This is the lower of two frame plates of a small quadcopter. Datum: craft centre, x forward, y left; every position repeats mirrored in both axes unless noted.

- Arm clamps and legs bolt through it with M3 at (104.6, 49.3), (125.9, 40.5), (93.1, 21.6) and (114.4, 12.8).
- M3 pillars to the upper plate, 20 mm above: (0, 40.5), (33, 40.5), (66, 40.5).
- A battery 125 x 44 x 26 mm, centred at x = -19 (not mirrored), passes through from below and must be stopped fore and aft, with rubber between.
- Speed controllers 28 x 12 mm lie on it at (40, 31).
- A driver from below must reach screws in the upper plate at y = ±18, x = -133, -47, 39 and 135 (as listed, not mirrored fore and aft).
- Fingers must reach plugs at (66, ±31) from below.
- Load: 190 N upward on one leg, 27 mm outboard of the middle between its two bolts.
- Dry indoor use; low mass matters. One a year.

The plate has to leave large openings and still tie four arms together. I cut it by laser from 1.2 mm aluminium 7075-T6: strong for its mass, and no tooling for a single piece.

The battery window is 130 x 50 mm, which leaves 2.5 mm at each end for rubber edging. Beside it run two rails, 20 mm wide, that carry the controllers and the pillar holes. At each corner an ear stands square to the arm and surrounds its clamp bolts, so the leg's load enters next to the clamps.

Notches 12 mm deep and 46 wide in both ends clear a driver for the outermost screws; the inner four are reached through the battery window. A 30 x 50 mm window ahead of it lets a finger in to the front plugs. Smaller windows between the clamps and between left and right arms save mass. Outer corners have a 5 mm radius.

CAD program (build123d, mm):

```python
"""Bottom plate."""

from build123d import *

MOTOR_PITCH = 330
ARM_SWEEP = 22.5  # from the cross axis
ARM_Z = 68
PLATE_T = 1.2
M3_CLEAR = 3.2
ROOT_CLAMPS = (-130, -160)
BOLT_PITCH = 23
FRAME_L, FRAME_END_W, FRAME_WAIST, FRAME_WAIST_L = 280, 56, 90, 170
EAR_X, EAR_W = -124, 36
PILLAR_Y = 40.5
SIDE_PILLAR_XS = (-66, -33, 33, 66)  # they make the two plates twist as one box
END_NOTCH = (12, 46)  # lets a driver reach the upper plate's outermost screws from below
ROOT_EYE, ROOT_EYE_X = (14, 18), 99  # between the left and right arms
BOTTOM_WINDOWS = [(68, 0, 30, 50), (0, 31, 40, 6), (0, -31, 40, 6)]  # a finger reaches the front motor plugs through the first
ROOT_WINDOW = (15, 16)  # between the clamps of an arm
BATTERY_X = -19
BATTERY_WINDOW = (130, 50)  # its ends stop the pack
SIDES = (-1, 1)
CORNERS = [(1, -1), (-1, -1), (-1, 1), (1, 1)]
SPINS = [-sx * sy for sx, sy in CORNERS]
ARMS = [Location((sx * MOTOR_PITCH / 2, sy * MOTOR_PITCH / 2, ARM_Z), sy * (90 - sx * ARM_SWEEP)) for sx, sy in CORNERS]


def on(place, x, y, z=0):
    """A point of a placed piece, in the craft's coordinates."""
    return (place * Pos(x, y, z)).position


def grid(length, width, x=0):
    """The four corners of a hole pattern."""
    return [(x + sx * length / 2, sy * width / 2) for sx, sy in CORNERS]


def plan(points):
    return [(p.X, p.Y) for p in points]


OUTER_LEG_BOLTS, INNER_LEG_BOLTS = [plan(on(arm, x, spin * BOLT_PITCH / 2) for arm, spin in zip(ARMS, SPINS)) for x in ROOT_CLAMPS]
ROOT_BOLTS = plan(on(arm, x, -spin * BOLT_PITCH / 2) for arm, spin in zip(ARMS, SPINS) for x in ROOT_CLAMPS)
PILLARS = [(0, side * PILLAR_Y) for side in SIDES]
SIDE_PILLARS = [(x, side * PILLAR_Y) for x in SIDE_PILLAR_XS for side in SIDES]


def frame_outline():
    """What the bottom and upper plates share: a waist, and an ear square to each arm."""
    front_left = [(FRAME_L / 2, FRAME_END_W / 2), *plan(on(ARMS[3], EAR_X, side * EAR_W / 2) for side in SIDES),
                  (FRAME_WAIST_L / 2, FRAME_WAIST / 2)]
    left = front_left + [(-x, y) for x, y in reversed(front_left)]
    with BuildSketch() as outline:
        Polygon(*left, *[(-x, -y) for x, y in left], align=None)
        fillet(outline.vertices(), 5)
        with Locations(*OUTER_LEG_BOLTS, *INNER_LEG_BOLTS, *ROOT_BOLTS, *PILLARS, *SIDE_PILLARS):
            Circle(M3_CLEAR / 2, mode=Mode.SUBTRACT)
        with Locations(*[arm * Pos(sum(ROOT_CLAMPS) / 2, -3 * spin, -ARM_Z) for arm, spin in zip(ARMS, SPINS)]):
            RectangleRounded(*ROOT_WINDOW, 4, mode=Mode.SUBTRACT)
        with GridLocations(2 * ROOT_EYE_X, 0, 2, 1):
            RectangleRounded(*ROOT_EYE, 6, mode=Mode.SUBTRACT)
    return outline.sketch


outline = frame_outline()
with BuildPart() as plate:
    with BuildSketch() as face:
        add(outline)
        with Locations((BATTERY_X, 0)):
            RectangleRounded(*BATTERY_WINDOW, 3, mode=Mode.SUBTRACT)
        for x, y, length, width in BOTTOM_WINDOWS:
            with Locations((x, y)):
                RectangleRounded(length, width, 2.5, mode=Mode.SUBTRACT)
        with GridLocations(FRAME_L, 0, 2, 1):
            RectangleRounded(2 * END_NOTCH[0], END_NOTCH[1], 4, mode=Mode.SUBTRACT)
        fillet([face.vertices().sort_by_distance((x, y, 0))[0] for x, y in grid(FRAME_L, END_NOTCH[1])], 2)
    extrude(amount=PLATE_T)

result = plate.part
```
